Wet gels are laid on the UV window of a drawer whose lamp box, full of mains parts, must stay dry; this part closes the box and holds the window. Measure from the window's centre, x forward, and up from the box's end ledges. The box is 326 mm wide and runs from x = -100.5 to 130.5. Sponge strips on its ledges, 6 mm wide and centred at x = -93.5 and 117.5, squeeze to 2 mm. Its side walls have M3 threads at x = -43 and 102, 7.8 mm below the ledges. The glass is 172 x 212 x 3 mm with 160 x 200 mm to be seen, clamped from below, against a gasket that squeezes to 1 mm, by a frame with six M3 points, at x = -74, 0 and 74, y = ±111. When the drawer shuts, it passes under an edge 26 mm up. Expect 50 ml spills, water and 70% ethanol, and lift-off for tube changes. An earth connection is required; 300 a year.

Buffer and ethanol would get under a coating at the cut edges, so the lid is bare 304 stainless, 1.21 mm thick, laser cut, bent four times and passivated.

The bends steer the spill. The two ends turn up 10 mm and the two sides turn down 17 mm. Liquid can't run over the ends, where the seals lie, but leaves over the side skirts, outside the box walls. The raised ends still pass 13 mm below the edge above.

Gloved hands meet the cut edges at the raised ends and round the opening when they lay a gel, wipe up or lift the lid. Left as the laser cuts them, these edges could slit a glove. All but those of the seven stud holes are therefore broken by 0.3 mm, by hand on the flat blank, ahead of bending and passivating. The free corners of the raised ends and of the skirts are rounded to 3 mm. The model leaves out the break only at the short ends of the bends. The stud holes stay sharp, since a broken edge there would leave the pressed-in studs less metal to grip and could let liquid through.

The glass hangs under the 160 x 200 mm opening, which makes a well 2.2 mm deep. It holds 70 ml when empty; a large gel takes up much of that, and the rest overflows at the sides.

The skirts clear the box by 0.3 mm each side. Four screws go through them sideways, so the wet face has no screw holes. The frame's six studs and the earth stud are pressed in flush from above, which fills their holes.

The part in OpenSCAD (millimetres):

```openscad
// Lamp lid. Its ends stand up, so that what the window's well doesn't hold runs off over the skirts, outside the box.
// The window's centre is at x = 3, and the box's end ledges are at z = 62.79.

$fn = 96;
eps = 0.01;

T = 1.21;
BEND = 1.5;
CORNER = T + BEND;
SEAL_GAP = 4.5;
M3_CLEAR = 3.4;
SIDES = [-1, 1];
BASE_FRONT = 129;
BULKHEAD = -102;
AXIS = 3;
BOX_REAR = BULKHEAD + SEAL_GAP;
BOX_FRONT = BASE_FRONT + SEAL_GAP;
BOX_HALF = 163;
LID = 66;
LID_REAR = BOX_REAR + 1;
LID_FRONT = BOX_FRONT - 7;
LID_PLAY = 0.3;
LID_SKIRT = 17;
UPSTAND = 10;
LEG_CORNER = 3;
EDGE_BREAK = 0.3;  // on all cut edges but those of the stud holes
WINDOW = [160, 200];
WINDOW_CORNER = 3;
SASH_PITCH = [74, 222];
EARTH_STUD = [106, 130];

y = BOX_HALF + LID_PLAY + T;
low = LID - LID_SKIRT;
high = LID + UPSTAND;

// Points of an arc about [x, z]; way = -1 turns it upside down.
function arc(x, z, r, from, to, way, n = $fn / 4) =
    [for (i = [0 : n])
        let (a = from + (to - from) * i / n)
        [x + r * cos(a), z + way * r * sin(a)]];

// Section of a sheet bent into a channel: its web's outside lies at base, its legs end at rim.
module folded(left, right, base, rim) {
    way = sign(rim - base);
    z = base + way * CORNER;
    polygon(concat(
        [[left, rim]],
        arc(left + CORNER, z, CORNER, 180, 270, way),
        arc(right - CORNER, z, CORNER, 270, 360, way),
        [[right, rim], [right - T, rim]],
        arc(right - CORNER, z, BEND, 360, 270, way),
        arc(left + CORNER, z, BEND, 270, 180, way),
        [[left + T, rim]]
    ));
}

// A folded sheet, centred on y = 0. Its legs have rounded corners and broken edges; the short ends of its bends are drawn sharp.
module channel(left, right, base, rim, wide) {
    bends = CORNER + EDGE_BREAK;
    intersection() {
        rotate([90, 0, 0])
            linear_extrude(wide, center = true)
                folded(left, right, base, rim);

        union() {
            // all of the web and bends
            translate([left - 1, -wide, base - bends])
                cube([right - left + 2, 2 * wide, 2 * bends]);

            // each leg's outline, which recedes toward both faces
            for (x = [left, right - T])
                hull()
                    for (i = [-1, EDGE_BREAK + eps])
                        translate([x + i, 0, base])
                            rotate([90, 0, 90])
                                linear_extrude(T - 2 * i)
                                    offset(r = LEG_CORNER - EDGE_BREAK + i)
                                        square([wide - 2 * LEG_CORNER, 2 * (abs(rim - base) - LEG_CORNER)], center = true);
        }
    }
}

// An opening with broken edges, through a sheet whose middle is at z = 0.
module cut() {
    linear_extrude(T, center = true)
        children();

    // each face's bevel, which runs on past the face
    for (s = SIDES)
        hull() {
            translate([0, 0, s * (T / 2 - EDGE_BREAK)])
                linear_extrude(eps, center = true)
                    children();
            translate([0, 0, s * (T / 2 + 1)])
                linear_extrude(eps, center = true)
                    offset(r = EDGE_BREAK + 1)
                        children();
        }
}

module hole(d, depth = 12) {
    cylinder(d = d, h = depth, center = true);
}

difference() {
    union() {
        // top and skirts
        translate([(LID_REAR + LID_FRONT) / 2, 0, 0])
            rotate([0, 0, 90])
                channel(-y, y, LID, low, LID_FRONT - LID_REAR - 2 * CORNER);

        // top and upstanding ends
        channel(LID_REAR, LID_FRONT, LID - T, high, 2 * (y - CORNER));
    }

    // window
    translate([AXIS, 0, LID - T / 2])
        cut()
            offset(r = WINDOW_CORNER)
                square([WINDOW[0] - 2 * WINDOW_CORNER, WINDOW[1] - 2 * WINDOW_CORNER], center = true);

    // lid screws
    for (x = [-40, 105], s = SIDES)
        translate([x, s * (y - T / 2), LID - 11])
            rotate([90, 0, 0])
                cut()
                    circle(d = M3_CLEAR);

    // earth stud
    translate([EARTH_STUD[0], EARTH_STUD[1], LID])
        hole(4);

    // window studs
    for (i = [-1 : 1], s = SIDES)
        translate([AXIS + i * SASH_PITCH[0], s * SASH_PITCH[1] / 2, LID])
            hole(3);
}
```
